- Drives the rotor wheel of a toy quadcopter from a small brushed motor.
- Datum: the motor's front face, distances along its shaft.
- Motor shaft: 1.0 mm plain steel, 5 mm long; a nose 3 mm across takes the first 0.5 mm. The motor's holder reaches to 1.0 mm, with a 5.6 mm hole that the pinion must pass.
- Wheel: nylon, 61 teeth, module 0.4, 20 degrees, profile shift -0.45, tip radius 12.42, root radius 11.48, teeth thinned by 0.09 mm for backlash. It lies from 2.0 to 4.4 mm.
- Centres 14.2 mm, give or take 0.1; reduction 6.1 to 1.
- Torque up to 1.2 mN m, at up to 40,000 rpm; dry.
- 400,000 a year.

A reduction of 6.1 from 61 teeth fixes ten teeth here. At 20 degrees a wheel of ten is undercut unless it is shifted by at least (17 - 10) / 17 = 0.41. I take +0.45, which also cancels the wheel's shift and keeps the centres standard.

The tooth force is small: 1.2 mN m at a pitch radius of 2 mm is 0.6 N. Speed matters more, so the material is acetal, which slides well on nylon. Injection moulding makes the teeth in one shot at this number.

The tip radius is 2.5 mm, which passes the holder's hole and leaves 0.2 mm to the wheel's root. The pinion is 3.8 mm long, from 1.2 to 5.0 mm, so it overlaps the wheel by 0.45 mm or more at both ends, the rotor's end play included. A bore of 0.97 mm grips the plain shaft by its press alone, and a countersink at the motor's end leads it on.

The model, in build123d:

```python
"""Pinion. z = 0 is its outer end, 5.0 mm from the motor's front face; +z points back to the motor."""

import math
from build123d import *

MODULE = 0.4
PINION_TEETH = 10
SHIFT, DEDENDUM = 0.45, 1.35
PINION_THINNING = 0.02
PINION_TIP_R = 2.5
PINION_L = 3.8
PINION_BORE = 0.97


def toothed(teeth, shift, tip, thinning):
    """The outline of an involute wheel of 20 degrees, with a tooth on +x."""
    pressure, pitch = math.radians(20), MODULE * teeth / 2
    base, root = pitch * math.cos(pressure), pitch - MODULE * (DEDENDUM - shift)
    involute = lambda angle: math.tan(angle) - angle
    thick = MODULE * (math.pi / 2 + 2 * shift * math.tan(pressure)) - thinning
    half = lambda r: math.degrees(thick / (2 * pitch) + involute(pressure) - involute(math.acos(min(base / r, 1))))
    start, edges = max(base, root), []
    for k in range(teeth):
        at = lambda r, side, tooth=k: Vector(r, 0).rotate(Axis.Z, 360 * tooth / teeth + side * half(r))
        for side in (-1, 1):
            edges.append(Edge.make_three_point_arc(*[at(r, side) for r in (start, (start + tip) / 2, tip)]))
            if root < start:
                edges.append(Edge.make_line(at(root, side), at(start, side)))
        edges += [Edge.make_line(at(tip, -1), at(tip, 1)), Edge.make_line(at(root, 1), at(root, -1, k + 1))]
    return Face(Wire(edges))


with BuildPart() as pinion:
    extrude(toothed(PINION_TEETH, SHIFT, PINION_TIP_R, PINION_THINNING), PINION_L, dir=(0, 0, 1))
    with Locations((0, 0, PINION_L)):
        CounterSinkHole(PINION_BORE / 2, PINION_BORE / 2 + 0.3, counter_sink_angle=90)

result = pinion.part
```
